Three of these carry the head-holding frame of a laboratory instrument 34 mm above its base plate, so 600 are needed a year. Below, the plate has a recess 10 mm across and 2.3 mm deep, with a 0.4 mm chamfer at its mouth, around a 6.6 mm hole; above, the frame has a like recess around an M6 thread, and one M6 x 55 countersunk screw comes up from under the plate through both. Frame, arm and a surgeon's resting hands put at most 200 N on one post, and the frame must stand level and in place without adjustment. Saline and 70% ethanol get on it.

The post has to set a height and a position, and let a screw through. I turn it from 6061 bar and anodise it.

The two shoulders are 34 mm apart and set the height. Beyond each, a pilot 9.9 mm across and 2 mm long enters its 10 mm recess. The recess is 2.3 mm deep, so the pilot never bottoms and the shoulder always seats.

A 6.6 mm bore clears the M6 screw from end to end, so one screw clamps plate, post and frame, and the post needs no thread.

The outside is 16 mm, which leaves a shoulder ring about 2 mm wide outside the recess's chamfer. 200 N on its 90 mm² is about 2 N/mm². Outer edges and pilot ends have 0.4 mm chamfers, which help the pilots find their recesses.

The model, in FreeCAD:

```python
"""Post."""

import FreeCAD as App
import Part
from FreeCAD import Vector

CLEAR = {2: 2.4, 2.5: 2.9, 3: 3.4, 4: 4.5, 5: 5.5, 6: 6.6}
POST_D, POST_H, PILOT_D, PILOT_H = 16, 34, 10, 2


def profile(*corners):
    """A half section in (radius, z), to revolve about z; a corner's third number is its chamfer."""
    points = []
    for before, c, after in zip(corners[-1:] + corners[:-1], corners, corners[1:] + corners[:1]):
        at = Vector(c[0], 0, c[1])
        if len(c) > 2:
            for p in (before, after):
                points.append(at + (Vector(p[0], 0, p[1]) - at).normalize() * c[2])
        else:
            points.append(at)
    return Part.Face(Part.makePolygon(points + points[:1]))


r, pilot, bore = POST_D / 2, PILOT_D / 2 - 0.05, CLEAR[6] / 2
post = profile(
    (bore, -PILOT_H),
    (pilot, -PILOT_H, 0.4),
    (pilot, 0),
    (r, 0, 0.4),
    (r, POST_H, 0.4),
    (pilot, POST_H),
    (pilot, POST_H + PILOT_H, 0.4),
    (bore, POST_H + PILOT_H),
).revolve(Vector(0, 0, 0), Vector(0, 0, 1), 360)

result = post
Part.show(result)
```
